A sloping tube guides branches into a wood chipper. This part joins the tube's lower end to the upright machine plate, and comes off with the tube when the knives are changed.

Datum: where the tube's axis meets this part's outer face. u runs up the plate on the tube's side, v across.
- M8 studs on the plate at (u, v) = (-89, -31), (65, -57) and (65, 57), each with a 9 mm weld collar.
- The tube rises toward +u at 44 degrees to the plate. Inside it is 112 mm from floor to roof and 99 mm wide; its wall is 1.5 mm.
- The tube's floor runs on through this part to the machine plate, so that branches meet no step. The rest of the tube ends on the outer face.
- Leaning on the tube's mouth brings 74 N m to this joint.
- Outdoor use; 3,000 a year.

A flat 3 mm plate of S235, laser cut, gives the thin tube something solid to be welded to. It is powder coated after welding.

The opening does two jobs, so it is made of two overlapping ellipses. The first, 157 x 97 mm, is slightly smaller than the tube's slanted inside, and the upper part of the tube stands on its rim. The second, 147 x 102 mm, lies 10.5 mm lower and lets the tube's floor pass through with 0.2 mm to spare.

The outline is a trapezium, 86 mm wide at the bottom and 142 mm at the top, which follows one stud below and two above. The corners have an 8 mm radius. Over the 154 mm between the stud rows, 74 N m makes about 480 N, little for M8. The stud holes are 10 mm, to clear the weld collars.

At the top only 4.5 mm of plate is left beside the opening; there the joint relies on the welded tube.

CAD program (OpenSCAD, mm):

```openscad
// Cone foot; the cone is the sloping tube. x is u and y is v; z = 0 is the face on the machine plate, 3 mm behind the datum, and the tube's side is up.

$fn = 96;

STUD_HOLE = 10;
TRIM_GAP = 0.2; // room around the tube's floor
CONE_RISE = 44;
CONE_R = 49.5;
CONE_LAP = 12;
CONE_T = 1.5;
FOOT_PLATE_T = 3;
FOOT_U = [-111, 83];
FOOT_HALF = [43, 71];
CONE_STUDS = [[-89, -31], [65, -57], [65, 57]];
FLOOR_U = -9;

module ellipse(rx, ry) {
    scale([rx, ry]) circle(r = 1, $fn = 360);
}

module foot() {
    offset(r = 8) offset(delta = -8)
        polygon([
            [FOOT_U[0], -FOOT_HALF[0]],
            [FOOT_U[1], -FOOT_HALF[1]],
            [FOOT_U[1], FOOT_HALF[1]],
            [FOOT_U[0], FOOT_HALF[0]]
        ]);
}

module opening() {
    ellipse((CONE_R + CONE_LAP / 2 - 1) / sin(CONE_RISE), CONE_R - 1);
}

// takes the cone's floor
module floor_opening() {
    translate([FLOOR_U - CONE_T, 0])
        ellipse((CONE_R + CONE_T + TRIM_GAP) / sin(CONE_RISE), CONE_R + CONE_T + TRIM_GAP);
}

linear_extrude(height = FOOT_PLATE_T)
    difference() {
        foot();
        opening();
        floor_opening();
        for (stud = CONE_STUDS)
            translate(stud) circle(d = STUD_HOLE);
    }
```
